Spreads liquid carbon dioxide over hot electronics in a search drone; 50 a year.

Datum: where the tube starts, in a 3.1 mm cup 3.5 mm deep that opens toward −x. y runs rearward, z up.

- Outlets: seven capillaries, 0.8 mm outside, aimed at the targets below, and an eighth that leaves the front end along −y.
- Video link's heat sink: x −23 to −3, y −12 to 16, top at z −8.5.
- Four speed controllers, 22 × 30 mm: centres at x −22.5 and 40.5, y −47 and −81, tops at z −12.
- Battery channel: opening above (−12, −44).
- Computer's heat sink: x −9 to 27, y −129 to −101, top at z −3.
- The flight controller's edge is at x = −9, from y −82 to −46.
- Pressure: 57 bar normally, 207 bar at most. It must not drop before the outlets.
- Outlets are soldered in.

All the targets can be reached from one line along the bay, so a straight run with a single bend serves them. Copper bends tightly and takes silver solder.

The tube is 3 mm outside with a 1 mm wall. It starts with a 6 mm stub, 3.5 mm of it in the cup, turns forward on a 6 mm radius and runs 100 mm at x = −12, 1.5 mm clear of the flight controller.

Seven 0.85 mm holes, each through one wall only, take the capillaries. They point down at the video link, up into the battery channel, and sideways and down at the controllers and the computer. The 1 mm bore takes the eighth capillary at the front end.

At 207 bar the inner wall sees 20.7 × (1.5² + 0.5²) / (1.5² − 0.5²) = 26 MPa. At a hole this may reach 65 MPa, near the yield of copper softened by soldering, though a third of its strength. Each tube is therefore proof-tested.

The part in build123d (millimetres):

```python
"""Spray tube. Runs forward beside the boards; the jets are soldered into its holes, and the capillary into its end"""

from build123d import *

SPRAY_D, SPRAY_WALL, SPRAY_BEND, SPRAY_STUB, SPRAY_RUN, SPRAY_HOLE_D = 3, 1, 6, 6, 100, 0.85
SPRAY_JETS = [(4, 270), (32, 348), (35, 235), (38, 90), (75, 235), (78, 346), (96, 330)]


def rod(axis, d, start, end):
    return Solid.make_cylinder(d / 2, end - start, axis.offset(start))


def spray_corners():
    x = -SPRAY_STUB - SPRAY_BEND
    return [Vector(0, 0, 0), Vector(x, 0, 0), Vector(x, -SPRAY_BEND - SPRAY_RUN, 0)]


def jet_axes():
    """A plane on the spray tube's axis for each jet, whose z is the way that it blows."""
    return [Plane(spray_corners()[1] - (0, SPRAY_BEND + s, 0), z_dir=Vector(1, 0, 0).rotate(Axis.Y, -angle)) for s, angle in SPRAY_JETS]


with BuildPart() as tube:
    with BuildLine():
        FilletPolyline(*spray_corners(), radius=SPRAY_BEND)
    with BuildSketch(Plane.YZ):
        Circle(SPRAY_D / 2)
        Circle(SPRAY_D / 2 - SPRAY_WALL, mode=Mode.SUBTRACT)
    sweep()
    for axis in jet_axes():
        add(rod(axis, SPRAY_HOLE_D, 0, SPRAY_D), mode=Mode.SUBTRACT)

result = tube.part
```
